- In a robot's shoulder, this link turns a reducer's motion into the push and pull of a drive rod.
- Datum: the shoulder axis is y, the robot's middle plane is y = 0, and x points forward.
- Reducer: output face at y -185, 280 mm across, with nine M16 screws on a 210 mm circle in three groups.
- Steady bearing in the neighbouring arm: 100 mm bore, from y -130 to -93. That arm's foot ends at y -136.
- Drive rod: its eye is 72 mm wide and centred on y = 0, 500 mm behind the axis. Its pin parts are 60 mm in diameter.
- The frame's cheek begins at y -194.
- To set the axis to zero, with the link pointing straight back, an 8 mm gauge pin goes through the cheek into the link at 268 mm radius, 104° from x.
- Two end-stop buffers with M10 studs act at 252 mm radius, y -165, at 90° and -110° from x.
- Peak torque: 10 kN m. Swing: 140°. The rod meets it at 20° to 160°.
- 300 a year, indoors.

The torque enters at one side and leaves in the middle plane, so the link must step sideways by 185 mm. A hollow ductile iron casting does this in one piece, and 300 a year pays for its pattern and cores.

The rod pulls hardest at 20° to the crank, with 10 / (0.5 × sin 20°) = 58 kN. A fork holds its pin on both sides. The 84 mm gap leaves 6 mm beside each face of the eye, and with ears 42 mm thick the pin bears with only 29,000 / (60 × 42) = 12 MPa.

The step gives a side moment of up to 58 × 0.185 = 10.7 kN m. A journal on the hub's inner side lets the steady bearing share it with the reducer. The journal is 0.06 mm under 100 mm, which leaves room for a bonding film.

The hub is a 430 mm disc with a 4 mm deep pilot for the reducer. Two lugs on its rim carry the buffers.

CAD program (CadQuery, mm):

```python
"""Crank."""

import math
import cadquery as cq

CRANK_LENGTH = 500
DRAFT, STOCK, LEAD_IN = 1.5, 4, 1
SEAT_BEVEL = STOCK + 1  # cast round a seat, so that facing it leaves no square edge
PILOT_PLAY = 0.06
PITCH = {10: 1.5, 16: 2}
TAP_DRILL = {10: 8.5, 16: 14}
POINT = 0.3  # height of a drill's point, in diameters


def polar(radius, angle):
    return (radius * math.cos(math.radians(angle)), radius * math.sin(math.radians(angle)))


def inset(height, draft=DRAFT):
    """How far a drafted wall leans in over this height."""
    return height * math.tan(math.radians(draft))


def outline(*corners):
    """A flat outline through corners (u, v) or (u, v, radius), anticlockwise."""
    points = [c[:2] for c in corners]
    sketch = cq.Sketch().polygon([*points, points[0]])
    for u, v, radius in [c for c in corners if len(c) == 3]:
        sketch = sketch.vertices(cq.selectors.NearestToPointSelector((u, v, 0))).fillet(radius).reset()
    return sketch


def turned(*profile):
    """A half section (radius, y), turned about y."""
    return cq.Workplane("XY").placeSketch(outline(*profile)).revolve(360, (0, 0, 0), (0, 1, 0))


def beam(rows, wall=0):
    """A cast beam along X through rows (station, from, to, y0, y1, bevel): eight-sided, with soft corners and the parting's ridge in the middle."""
    sections = []
    for station, u0, u1, y0, y1, bevel in rows:
        u0, u1, y0, y1, bevel = u0 + wall, u1 - wall, y0 + wall, y1 - wall, bevel - 0.4 * wall
        mid, lean, soft = (y0 + y1) / 2, inset((y1 - y0) / 2, 2 * DRAFT), 0.8 * bevel
        half = lambda y, way: [(u0 + lean, y - way * bevel, soft), (u0 + lean + bevel, y, soft), (u1 - lean - bevel, y, soft), (u1 - lean, y - way * bevel, soft)]
        section = outline((u0, mid), *half(y0, -1), (u1, mid), *half(y1, 1)[::-1])
        place = cq.Plane.named("ZY", (station, 0, 0)).location
        sections += [face.outerWire().moved(place) for face in section]
    return cq.Workplane(obj=cq.Solid.makeLoft(sections))


def holes(places, *section):
    """The same turned hole at each place, with its mouth at the workplane."""
    tool = turned(*section).rotate((0, 0, 0), (1, 0, 0), 90).val()
    return places.eachpoint(lambda place: tool.moved(place), True)


def drilled(places, d, depth):
    return holes(places, (0, -depth - POINT * d), (d / 2, -depth), (d / 2, 1), (0, 1))


def tapped(places, d, depth):
    drill, drill_depth = TAP_DRILL[d], depth + 2 * PITCH[d]
    return holes(places, (0, -drill_depth - POINT * drill), (drill / 2, -drill_depth), (drill / 2, -depth), (d / 2, -depth), (d / 2, 1), (0, 1))


REDUCER_CARRIER = 280
REDUCER_OUT_HOLES = [polar(105, group + step) for group in (90, 210, 330) for step in (-15, 0, 15)]
RECESS = 4  # an output face is piloted this deep
CRANK_BEARING = (100, 150, 37)
BUFFER_RADIUS = 252
BUFFER_Y = 165
ORIGIN = (0, 0)
SYNC_3 = polar(268, 104)
SYNC_D = 8
CHEEK_R = 282
OUTPUT_Y = 185  # the output faces of the two shoulder reducers
STOP_Y = 140
FOOT_HALF = 135
HUB_R = 215
HUB_RIM = OUTPUT_Y + RECESS


def hub(*lugs):
    """The disc that a shoulder reducer drives, with the lugs for its buffers, each between two angles."""
    body = turned(
        (0, 18 - HUB_RIM), (74, 18 - HUB_RIM, 6), (80, -HUB_RIM - STOCK), (159, -HUB_RIM - STOCK),
        (160, 3 - HUB_RIM), (HUB_R - 2, 3 - HUB_RIM, 6), (HUB_R, -STOP_Y, 8), (0, -STOP_Y),
    )
    for lug in lugs:
        corners = [polar(180, lug[0]), (*polar(CHEEK_R - 4, lug[0]), 5), (*polar(CHEEK_R + 8, sum(lug) / 2), 150), (*polar(CHEEK_R - 4, lug[1]), 5), polar(180, lug[1])]
        body = body.union(
            cq.Workplane("XZ", origin=(0, -STOP_Y - 2, 0))
            .placeSketch(outline(*corners))
            .extrude(HUB_RIM - 1 - STOP_Y - 2)
            .faces("<Y").edges().fillet(3)
        )
    return body


def buffer_seat(angle, turn):
    """On a lug's face, with z pointing out; turn: 1 if that is anticlockwise."""
    (x, z), (nx, nz) = polar(BUFFER_RADIUS, angle), polar(1, angle + 90 * turn)
    return cq.Workplane(cq.Plane((x, -BUFFER_Y, z), (0, 1, 0), (nx, 0, nz))).pushPoints([ORIGIN])


CLEVIS_HALF, CLEVIS_FACE, CLEVIS_R, PIN_D = 42, 84, 64, 60
TAIL_AT = (-CRANK_LENGTH, 0, 0)
CRANK_ROWS = [(-CRANK_LENGTH, -58, 58, -78, 78, 14), (-410, -102, 26, -84, 78, 16), (-320, -136, -4, -128, 52, 20), (-230, -152, -6, -176, -70, 20), (-140, -140, -5, -183, -143, 10)]
CRANK_ROOM = [(-440, -88, 36, -78, 78, 16), (-380, -115, 12, -95, 74, 17), (-320, -136, -4, -128, 38, 20), (-250, -149, -8, -165, -68, 20)]  # drawn in where the left wall slants
CRANK_WALL, CRANK_LUG = 20, (90, 117)
CRANK_LOW_LUG = (-132, -110)
CRANK_BUFFERS = [buffer_seat(CRANK_LUG[0], -1), buffer_seat(CRANK_LOW_LUG[1], 1)]
JOURNAL_END = -FOOT_HALF - 1 + 43


def clevis():
    """The round end of the crank, with a raised seat on each ear."""
    ear, seat = CLEVIS_FACE - 3, CLEVIS_FACE + STOCK
    rim = 47 - inset(seat - SEAT_BEVEL)
    half = [(0, seat), (rim - SEAT_BEVEL, seat), (rim, seat - SEAT_BEVEL), (47 - inset(ear), ear), (CLEVIS_R - inset(ear), ear, 10)]
    return turned(*[(r, -y, *soft) for r, y, *soft in half], (CLEVIS_R, 0), *half[::-1]).translate(TAIL_AT)


CRANK_GAP = ((-620, -140), (-440, -140), (-405, -48, 40), (-350, -30), (-350, -12), (-270, 14), (-270, 120), (-620, 120))


def crank_casting():
    journal_top, core_top = JOURNAL_END + STOCK, JOURNAL_END - 16
    journal = turned((0, -STOP_Y - 5), (58, -STOP_Y - 5), (58 - inset(journal_top + STOP_Y + 5), journal_top), (0, journal_top))
    core = turned((0, -HUB_RIM), (34, -HUB_RIM), (34 - inset(core_top + HUB_RIM, 3), core_top, 12), (0, core_top))
    gap = cq.Workplane("XZ", origin=(0, CLEVIS_HALF, 0)).placeSketch(outline(*CRANK_GAP)).extrude(2 * CLEVIS_HALF)
    return (
        beam(CRANK_ROWS)
        .union(hub(CRANK_LUG, CRANK_LOW_LUG))
        .union(journal)
        .cut(beam(CRANK_ROOM, CRANK_WALL))
        .cut(core)
        .union(clevis())
        .cut(gap)
    )


crank = crank_casting()

# hub rim and reducer pilot
pilot_r = REDUCER_CARRIER / 2
crank = crank.cut(turned(
    (0, -HUB_RIM - STOCK - 1), (163, -HUB_RIM - STOCK - 1), (163, -HUB_RIM), (pilot_r + LEAD_IN, -HUB_RIM),
    (pilot_r, LEAD_IN - HUB_RIM), (pilot_r, -OUTPUT_Y), (0, -OUTPUT_Y),
))

# clevis ears and pin bore
pin_r = PIN_D / 2
ear_cut = [(0, CLEVIS_FACE + STOCK + 1), (48, CLEVIS_FACE + STOCK + 1), (48, CLEVIS_FACE), (pin_r + LEAD_IN, CLEVIS_FACE), (pin_r, CLEVIS_FACE - LEAD_IN)]
crank = crank.cut(turned(*[(r, -y) for r, y in ear_cut], *ear_cut[::-1]).translate(TAIL_AT))

# journal end and journal
journal_r = (CRANK_BEARING[0] - PILOT_PLAY) / 2
shoulder = JOURNAL_END - CRANK_BEARING[2]
crank = crank.cut(turned((0, JOURNAL_END), (62, JOURNAL_END), (62, JOURNAL_END + STOCK + 1), (0, JOURNAL_END + STOCK + 1)))
crank = crank.cut(turned((journal_r, shoulder), (65, shoulder), (65, JOURNAL_END), (journal_r - LEAD_IN, JOURNAL_END), (journal_r, JOURNAL_END - LEAD_IN)))

# Holes by which a casting is screwed to the machine's plate
tooling = cq.Workplane("XZ", origin=(0, 3 - HUB_RIM, 0)).pushPoints([polar(186, a) for a in (50, 150, 280, 340)])
crank = crank.cut(drilled(tooling, 8, 48))

# reducer screws
crank = crank.cut(tapped(cq.Workplane("XZ", origin=(0, -OUTPUT_Y, 0)).pushPoints(REDUCER_OUT_HOLES), 16, 34))

# sync hole
crank = crank.cut(drilled(cq.Workplane("XZ", origin=(0, 1 - HUB_RIM, 0)).pushPoints([SYNC_3]), SYNC_D, 16))

# buffers
for seat in CRANK_BUFFERS:
    crank = crank.cut(tapped(seat, 10, 24))

result = crank
```
